Design the inner half of the oil-filled gearbox at a robot arm's right shoulder; 400 a year. Datum: the output axis and the arm's middle plane, x ahead, y up, z outward.

- Output shaft: 125 mm bearing cup from z 112, with a 90 × 110 × 10 seal inboard of it.
- Second shaft, at x −26.0, y −147.7: 47 mm cup from z 111.5, on a 1.5 mm shim.
- Turning inside: a 268.5 mm wheel on the output axis, z 130 to 170, hollow on its inboard side, 240 mm across and up to z 146; a 41.5 mm pinion on the second shaft, z 128 to 172, and a 187.8 mm wheel, z 172 to 192; a 17 mm motor pinion at x −124.5, y −130.4, from z 170.
- The cover meets the case at z 178.
- The frame's face is at z 120, with M12 threads at x −80, −26, 28 and y −329, −283, and 10 mm dowels at x −53 and 1, y −306.

Up to 1,800 Nm passes into the frame. The arm swings inboard of z 100. An M12 lifting eye goes on top.

The case must hold two shafts exactly 150 mm apart, keep oil in, and pass 1,800 Nm down to the frame. Grey iron, sand cast, suits that: it is stiff, damps gear noise and machines cleanly.

Both bearing seats, the seal seat, the joint face and all dowel holes open outward, so one set-up bores them and no turning-over error enters the gear centres. The second shaft's seat is bored to z 110, which leaves room for the shim.

The seal is pressed in last, from the arm's side. Its rubber is about 0.3 mm wider than the 110 mm bore, and a sharp edge at z 100 would shave it. That edge therefore has a chamfer 1 mm long at 20°, cut with the hub face: the bore's mouth is 110.7 mm wide, and 10.5 mm of plain bore is left for the 10 mm seal.

The room follows the wheels in a drop shape, with about 8 mm round the large one. Its rim is about 21 mm wide at the joint, enough for thirteen M8 threads beside the oil. The lifting eye's thread is 20 mm deep in a 19 mm wall and opens into the room, so the eye is set in thread sealant and stays in. The floor is 10 mm thick, and a cone stiffens it round the output bearing.

The foot is 21 mm thick under its six M12 heads. At about 70 kN each and 0.15 friction they hold some 2.9 kNm, so the dowels only locate. The hub face stops at z 100, clear of the arm.

The model, in build123d:

```python
"""Right gear case."""

from functools import cache
from math import acos, atan2, cos, degrees, hypot, radians, sin, tan
from typing import NamedTuple
from build123d import *

class Gear(NamedTuple):
    module: float
    teeth: int
    shift: float = 0
    wedge: float = 0  # degrees that each flank leans along the axis; positive, the teeth are thick at their high end
    thinned: float = 0.002  # off a tooth's thickness: half the play of a mesh that has been set
    toe: float = 0.76  # where a bevel gear's teeth begin, as a share of the cone distance

    @property
    def radius(self):
        return self.module * self.teeth / 2

    @property
    def tip(self):
        return self.module * (self.teeth + 2 + 2 * self.shift)

    @property
    def root(self):
        return self.tip - 4.5 * self.module


class Cut(NamedTuple):
    """A machined feature that opens toward a side, at a level on that axis. Spots are (x, y), (x, z) or (y, z)."""
    kind: str  # face, pocket, bore, seat, drill, spotface, ream, tap
    side: str
    level: float
    spots: list = [(0, 0)]
    d: float = 0
    depth: float = 0
    over: float = 0  # metal that stands above the level
    cored: float = 0  # the hole that is there before
    island: float = 0  # the boss that is left in the middle
    through: bool = False
    pitch: float = 0

    @property
    def floor(self):
        return self.level - self.depth * sum(SIDES[self.side])


SIDES = {"+X": (1, 0, 0), "-X": (-1, 0, 0), "+Y": (0, 1, 0), "-Y": (0, -1, 0), "+Z": (0, 0, 1), "-Z": (0, 0, -1)}
COARSE = {3: 0.5, 4: 0.7, 5: 0.8, 6: 1, 8: 1.25, 10: 1.5, 12: 1.75}
CENTRE = [(0, 0)]


def polar(radius, angle, about=(0, 0)):
    return about[0] + radius * cos(radians(angle)), about[1] + radius * sin(radians(angle))


def grid(us, vs):
    return [(u, v) for u in us for v in vs]


def oblong(u0, u1, v0, v1, r):
    """A rounded rectangle, as the four circles in its corners."""
    return [(u1 - r, v0 + r, r), (u1 - r, v1 - r, r), (u0 + r, v1 - r, r), (u0 + r, v0 + r, r)]


def inset(circles, by):
    return [(u, v, r - by) for u, v, r in circles]


def point(side, level, u=0, v=0):
    return {"X": (level, u, v), "Y": (u, level, v), "Z": (u, v, level)}[side[1]]


def spot(side, level=0, u=0, v=0):
    """A place whose z points toward that side."""
    return Plane(point(side, level, u, v), (0, 1, 0) if side[1] == "X" else (1, 0, 0), SIDES[side]).location


DRAFT, STOCK, LEAD_IN = 2, 3, 0.5
LIGHT_PRESS = 0.01
MESH_SHIM = 1.5
WEDGE = 0.6
MOTOR_PINION, FIRST_GEAR = Gear(1.25, 11, 0.4), Gear(1.25, 149, -0.4)
MAIN_PINION = Gear(2.5, 14, 0.3, WEDGE)
MAIN_GEAR = Gear(2.5, 106, -0.3, -WEDGE)
MAIN_CENTRES = MAIN_GEAR.radius + MAIN_PINION.radius
FIRST_CENTRES = FIRST_GEAR.radius + MOTOR_PINION.radius


def sync_mark(side, level, u, v):
    """One of the two drilled dots that stand side by side when an axis is at its zero"""
    return {"sync mark": Cut("drill", side, level, [(u, v)], 3, 1, over=1)}


CHEEK = 120
CASE_BOLTS = grid([-80, -26, 28], [-329, -283])  # from the output axis
CASE_DOWELS = {"right": grid([-53, 1], [-306]), "left": [(1, -306)]}
COUNTER_AT = polar(MAIN_CENTRES, 260)
MOTOR_AT = polar(FIRST_CENTRES, 170, COUNTER_AT)
CASE = [(0, 0, 165), (*MOTOR_AT, 88), (*COUNTER_AT, 118)]
CASE_FOOT = [(0, 0, 167), (*MOTOR_AT, 90), (-95, -327, 20), (40, -327, 20)]
CASE_HUB, CASE_BACK, CASE_FLOOR, CASE_PARTING, CASE_JOINT, CASE_RIM = 100, CHEEK - STOCK, 127, 142, 178, 21
COVER_SCREWS = [polar(154, a) for a in (-15, 15, 45, 75, 105, 135, 165)] + [(-173, -35), polar(77, 180, MOTOR_AT), (110, -120)] + [polar(107, a, COUNTER_AT) for a in (235, 275, 320)]
COVER_DOWELS = [polar(154, 60), polar(107, 297, COUNTER_AT)]
EYE_AT = (0, 158)
EYE_SEAT = 162
COUNTER_BEARINGS = 111.5, 195
SEAL_CHAMFER = [(55 + (1 - z) * tan(radians(20)), CASE_HUB + z) for z in (-1, 2)]  # 1 long at 20 degrees, where the seal is pressed in; the line runs on past both ends
STOP_LUGS, STOP_LUG_RADIUS = [polar(150, a) for a in (-43.5, 198.5)], 17  # only on the left gearbox's case: they stop the arm's swing
CASE_CUTS = {
    "joint face": Cut("face", "+Z", CASE_JOINT, over=STOCK),
    "output boss": Cut("bore", "+Z", 134, CENTRE, 160, over=STOCK + 1, cored=100),
    "output bearing seat": Cut("seat", "+Z", 134, CENTRE, 125 - LIGHT_PRESS, 22, cored=100),
    "seal seat": Cut("seat", "+Z", 112, CENTRE, 110, 13, cored=100),
    "counter bearing seat": Cut("seat", "+Z", CASE_FLOOR, [COUNTER_AT], 47 - LIGHT_PRESS, CASE_FLOOR - COUNTER_BEARINGS[0] + MESH_SHIM),
    "cage relief": Cut("bore", "+Z", COUNTER_BEARINGS[0] - MESH_SHIM, [COUNTER_AT], 40, 2),
    "cover screws": Cut("tap", "+Z", CASE_JOINT, COVER_SCREWS, 8, 17),
    "cover dowels": Cut("ream", "+Z", CASE_JOINT, COVER_DOWELS, 6, 10),
    "foot screw seats": Cut("spotface", "+Z", CASE_PARTING, CASE_BOLTS, 22, 1, over=1),
    "foot screws": Cut("drill", "+Z", CASE_PARTING - 1, CASE_BOLTS, 13.5, 25),
    "foot dowels": Cut("ream", "+Z", CASE_PARTING, CASE_DOWELS["right"], 10, 26, through=True),
    "gate flat": Cut("pocket", "+Z", CASE_PARTING, oblong(-120, 65, -369, -345, 11), depth=26),
    "foot pad": Cut("pocket", "-Z", CHEEK, oblong(-135, 80, -360, -246, 11), over=STOCK + 1),
    "hub face": Cut("face", "-Z", CASE_HUB, over=STOCK),
    "eye seat": Cut("spotface", "+Y", EYE_SEAT, [EYE_AT], 32, over=6),
    "eye thread": Cut("tap", "+Y", EYE_SEAT, [EYE_AT], 12, 20, through=True),  # opens into the room: the eye is set in thread sealant
    **sync_mark("-Z", CASE_HUB, 64, 0),
}
LEFT_CASE_CUTS = CASE_CUTS | {"foot dowels": CASE_CUTS["foot dowels"]._replace(spots=CASE_DOWELS["left"])}


def tangents(circles):
    """For each circle of an outline (anticlockwise), the angles in degrees at which the outline meets and leaves it."""
    leave = [degrees(atan2(b[1] - a[1], b[0] - a[0]) - acos((a[2] - b[2]) / hypot(b[0] - a[0], b[1] - a[1]))) for a, b in zip(circles, [*circles[1:], circles[0]])]
    return [(leave[k - 1], leave[k - 1] + (leave[k] - leave[k - 1]) % 360) for k in range(len(circles))]


def outline(circles, side="+Z", level=0):
    """The sketch that a string drawn round these circles encloses."""
    with BuildSketch() as sketch:
        if len(circles) == 1:
            with Locations(circles[0][:2]):
                Circle(circles[0][2])
        else:
            arcs = [[polar(r, angle, (u, v)) for angle in (a, (a + b) / 2, b)] for (u, v, r), (a, b) in zip(circles, tangents(circles))]
            with BuildLine():
                for k, arc in enumerate(arcs):
                    Line(arcs[k - 1][2], arc[0])
                    ThreePointArc(*arc)
            make_face()
    return Pos(point(side, level)) * ({"X": Plane.YZ, "Y": Plane.XZ, "Z": Plane.XY}[side[1]] * sketch.face())


def pad(circles, side, start, end, radius=0, draft=DRAFT):
    """A drafted pad that rises toward a side, with a rounded top edge."""
    face = outline(circles, side, start)
    with BuildPart() as part:
        extrude(face if face.normal_at().dot(Vector(SIDES[side])) > 0 else -face, abs(end - start))
        axis = Axis((0, 0, 0), SIDES[side])
        walls = [f for f in part.faces() if abs(f.normal_at().dot(axis.direction)) < 0.5]
        if draft:
            add(part.solid().draft(walls, Plane(point(side, start), z_dir=SIDES[side]), draft), mode=Mode.REPLACE)
        if radius:
            fillet(part.faces().sort_by(axis)[-1].edges(), radius)
    return part.part


def section(corners):
    """A half section through z, from (radius, z) corners; a third number rounds that corner."""
    with BuildSketch() as sketch:
        Polygon(*[c[:2] for c in corners], align=None)
        for r, z, radius in (c for c in corners if len(c) == 3):
            fillet(sketch.vertices().sort_by_distance((r, z, 0))[0], radius)
    return Plane.XZ * sketch.face()


def pilot_hole(cut):
    """Diameter and depth of the drilled hole of a feature."""
    if cut.kind == "tap":
        pitch = cut.pitch or COARSE[cut.d]
        return round(cut.d - pitch + 0.01, 1), cut.depth + 3 * pitch
    return (round(cut.d - 0.2, 1), cut.depth + 2) if cut.kind == "ream" else (cut.d, cut.depth)


def machine(cuts):
    """Takes the faces, pockets, seats and holes of a list from the part that is being built."""
    holes = []
    for cut in cuts.values():
        way, r, top = SIDES[cut.side], cut.d / 2, cut.over
        if cut.kind in ("face", "pocket"):
            circles = cut.spots if cut.kind == "pocket" else [(0, 0, 1500)]
            extrude(outline(circles, cut.side, cut.floor), cut.depth + top + (cut.kind == "face"), dir=way, mode=Mode.SUBTRACT)
            continue
        if cut.island:
            boss = cut.island / 2
            corners = [(boss, -cut.depth), (r, -cut.depth), (r, 0), (boss - LEAD_IN, 0), (boss, -LEAD_IN)]
        elif cut.kind == "seat" and not top:
            corners = [(0, -cut.depth), (r, -cut.depth), (r, -LEAD_IN), (r + LEAD_IN, 0), (0, 0)]
        elif cut.kind in ("seat", "bore", "spotface") or cut.through:
            corners = [(0, -cut.depth), (r, -cut.depth), (r, top), (0, top)]
        else:
            d, depth = pilot_hole(cut)
            neck = [(d / 2, -depth), (d / 2, -cut.depth)] if cut.kind != "drill" else []
            corners = [(0, -depth - d / 2 * tan(radians(20))), *neck, (r, -cut.depth), (r, top), (0, top)]
        hole = Solid.revolve(section(corners), 360, Axis.Z)
        holes += [spot(cut.side, cut.level, *s) * hole for s in cut.spots]
    if holes:
        add(holes, mode=Mode.SUBTRACT)


def blend(part, radius, chosen=lambda middle: True):
    """Fillets the inside corners of a casting."""
    normals, solid = {}, part.solid()
    for face in solid.faces():
        for edge in face.edges():
            normals.setdefault(edge, []).append(face.normal_at(edge @ 0.5))
    corners = [(edge, (n[0] - n[1]).normalized()) for edge, n in normals.items() if len(n) == 2 and n[0].dot(n[1]) < 0.95 and chosen(edge @ 0.5)]
    fillet([edge for edge, across in corners if solid.is_inside(edge @ 0.5 + 0.2 * across)], radius)


@cache
def gear_case_room():
    with BuildPart() as part:
        add(pad(inset(CASE, CASE_RIM), "-Z", CASE_JOINT + STOCK, CASE_FLOOR, 5))
        add(pad([(0, 0, 76)], "+Z", CASE_FLOOR - 1, 137), mode=Mode.SUBTRACT)
        add(pad([(0, 0, 52)], "-Z", 140, CASE_HUB - STOCK))
    return part.part


@cache
def gear_case_outside(hand):
    with BuildPart() as part:
        add(pad(CASE_FOOT, "-Z", CASE_PARTING, CASE_BACK, 8))
        add(pad(inset(CASE, -1), "+Z", CASE_PARTING, CASE_JOINT + STOCK))
        revolve(section([(0, CASE_HUB - STOCK), (70, CASE_HUB - STOCK), (130, CASE_BACK + 1), (0, CASE_BACK + 1)]), Axis.Z)
        add(pad([(*COUNTER_AT, 34)], "-Z", CASE_BACK + 2, CASE_HUB + 1, 5))
        blend(part, 5, lambda middle: middle.Z < CHEEK)
        if hand < 0:
            add([pad([(*at, STOP_LUG_RADIUS)], "-Z", CASE_BACK + 2, CASE_HUB - STOCK) for at in STOP_LUGS])
            blend(part, 2.5, lambda middle: abs(middle.Z - CASE_BACK) < 0.1)
    return part.part


hand = 1

with BuildPart() as part:
    add(gear_case_outside(hand))
    add(gear_case_room(), mode=Mode.SUBTRACT)
    machine(CASE_CUTS if hand > 0 else LEFT_CASE_CUTS)
    revolve(section([(0, CASE_HUB - 1), *SEAL_CHAMFER, (0, CASE_HUB + 2)]), Axis.Z, mode=Mode.SUBTRACT)

result = part.part
```
